An electronics rack slides into a sealed aluminium tube. One end is screwed to the tube's cap, and this part supports the free end.

- Tube: bore 226 mm, the datum is its axis. The rack must slide in by hand.
- Rack tray: 2 mm sheet with its underside at 52 below the axis. Its end lip turns down to 76 below, with an inside bend radius of 2, and takes M4 screws at 54 either side and 68 below.
- A battery of 1.85 kg, 96 wide, hangs from 54 to 98 below the axis, and its end bears on this part.
- Boards 156 wide stand from 42 below the axis upward. They and their leads need the space above the tray.
- A leak probe is held by an M3 screw at 104 below the axis, on the battery's side of this part. It must notice water from either end of the tube.
- Rack and contents weigh about 3 kg. The tube may lie any way up, or stand on end.
- Dry air inside. Two a year.

Because the tube may lie any way up, a foot under the tray isn't enough: upside down, the rack would hang free. I make it a full ring, 225.4 across, which leaves 0.3 mm a side in the bore.

Above the tray it is only a band about 13 wide, with a 200 mm opening for boards and leads. Below it is a solid segment that takes the screws and stops the battery. The segment's edge lies 55 below the axis, 3 under the tray, so it clears the bend of the lip.

With an unbroken rim the segment would also be a dam. It rests on the bottom of the bore, so water that leaks in at the free end could only seep past it, and might stand up to 58 mm deep before it ran over the edge to the leak probe. So the rim has a notch at the very bottom, the round of a 12 mm cutter, 10 wide and 3 deep, which still leaves 4 mm under the probe's thread.

The loads are small. Half the rack is 15 N, and with the tube on end the battery pushes with 18 N. Polypropylene 8 mm thick carries that easily, slides on the aluminium bore without scratching it, and takes the M4 and M3 threads directly. It is routed from sheet in one setting, since every feature goes straight through.

The part in CadQuery (millimetres):

```python
"""Rack foot. A full ring, which holds the rack's free end in the tube whichever way up it lies.

It is drawn lying flat: the tube's axis is Z, and heights, TRAY_Z too, are measured from it along Y.
"""

import math

import cadquery as cq

TUBE_BORE_R = 113
TRAY_Z = -50
TRAY_T = 2
RACK_FOOT_T, RACK_FOOT_BORE_R, RACK_FOOT_SCREWS = 8, 100, [(x, -68) for x in (-54, 54)]  # the screws stand clear of the battery's sides
LEAK_AT = (0, -104)
DRAIN_D, DRAIN_AT = 12, (0, -115.7)  # a notch 3 deep in the rim, through which water from the free end reaches the leak probe

sill = TRAY_Z - 2 * TRAY_T - 1
sill_x = math.sqrt(RACK_FOOT_BORE_R**2 - sill**2)
window = (
    cq.Workplane("XY")
    .moveTo(-sill_x, sill)
    .lineTo(sill_x, sill)
    .threePointArc((0, RACK_FOOT_BORE_R), (-sill_x, sill))
    .close()
    .extrude(RACK_FOOT_T)
    .edges("|Z")
    .fillet(6)
)
foot = cq.Workplane("XY").circle(TUBE_BORE_R - 0.3).extrude(RACK_FOOT_T).cut(window)
for d, places in ((4, RACK_FOOT_SCREWS), (3, [LEAK_AT]), (DRAIN_D, [DRAIN_AT])):
    foot = foot.cut(cq.Workplane("XY").pushPoints(places).circle(d / 2).extrude(RACK_FOOT_T))

result = foot
```
